By hand and without tools, this nut clamps a spout's connector to the outlet boss of a dispenser, and comes off again when the valve inside is cleaned. From the boss's end face the 18 x 1.5 male thread runs 11.5 mm back, a cover band stands 13.7 mm back with a hole and joint 19.1 mm tall that the nut should hide, the connector's flange (16 mm across, 2.5 mm thick) lies on the face, its spigot with barbs of 10.7 mm must pass through, and the spout arm begins 5.3 mm out. The clamp holds an O-ring against 1 bar over a 14.7 mm circle; reagent drips and 121 °C steam reach it, and 15,000 are made a year.

The pressure load is small: 0.1 MPa x 170 mm² = 17 N. Grip and room decide the shape. PP takes steam and drips, and an unscrewing core forms the thread in the mould.

The nut is 17.5 mm long, which leaves 1.2 mm to the band and 0.3 mm to the arm. A diameter of 24 mm covers the 19.1 mm joint and gives the fingers a fair lever. Sixty fine grooves, about 0.4 mm deep, run along the pull and out at the end, so they need no slides.

The 2.5 mm end wall has an 11 mm hole, which clears the barbs by 0.15 mm a side and leaves a ring of 11 to 16 mm to press on the flange. The thread runs the full 15 mm to that wall, so all 11.5 mm on the boss engage.

The model, in build123d:

```python
"""Locking nut.

z = 0 is the open end, 12.5 mm behind the boss's end face; z runs out toward the spout arm.
OUTLET_END, NUT_FROM and NUT_TO are distances from the dispenser's upright pump axis.
"""

from build123d import *

DRAFT = 0.8
PLAY = 0.3
OUTLET_THREAD = 18
OUTLET_END = 39
FLANGE_T = 2.5
NUT_D, NUT_FROM, NUT_TO, NUT_RIBS = 24, 26.5, 44, 60
SPIGOT_D = 10
BARB = 0.35


def turn(profile, mode=Mode.ADD, plane=Plane.XZ):
    """Revolves (radius, height) points about the plane's y axis; a third number rounds that corner."""
    with BuildSketch(plane) as section:
        Polygon(*[point[:2] for point in profile], align=None)
        for r, z, corner in (point for point in profile if len(point) == 3):
            fillet(section.vertices().sort_by_distance((r, z))[0], corner)
    return revolve(section.sketch, Axis(plane.origin, plane.y_dir), mode=mode)


r, h, seat, hole = NUT_D / 2, NUT_TO - NUT_FROM, OUTLET_END + FLANGE_T - NUT_FROM, SPIGOT_D / 2 + BARB + PLAY / 2
with BuildPart() as nut:
    turn([(OUTLET_THREAD / 2, 0), (r - 0.6, 0), (r, 1), (r - 0.15, h - 3.4), (r - 0.8, h - 3.2), (r - 1.1, h - 0.6), (r - 1.6, h), (hole, h),
          (hole, seat), (OUTLET_THREAD / 2, seat, 0.5)])
    with BuildSketch(Plane.XY.offset(3)):
        with PolarLocations(r + 0.1, NUT_RIBS):
            Rectangle(0.75, 0.75, rotation=45)
    extrude(amount=h - 3, taper=-DRAFT, mode=Mode.SUBTRACT)

result = nut.part
```
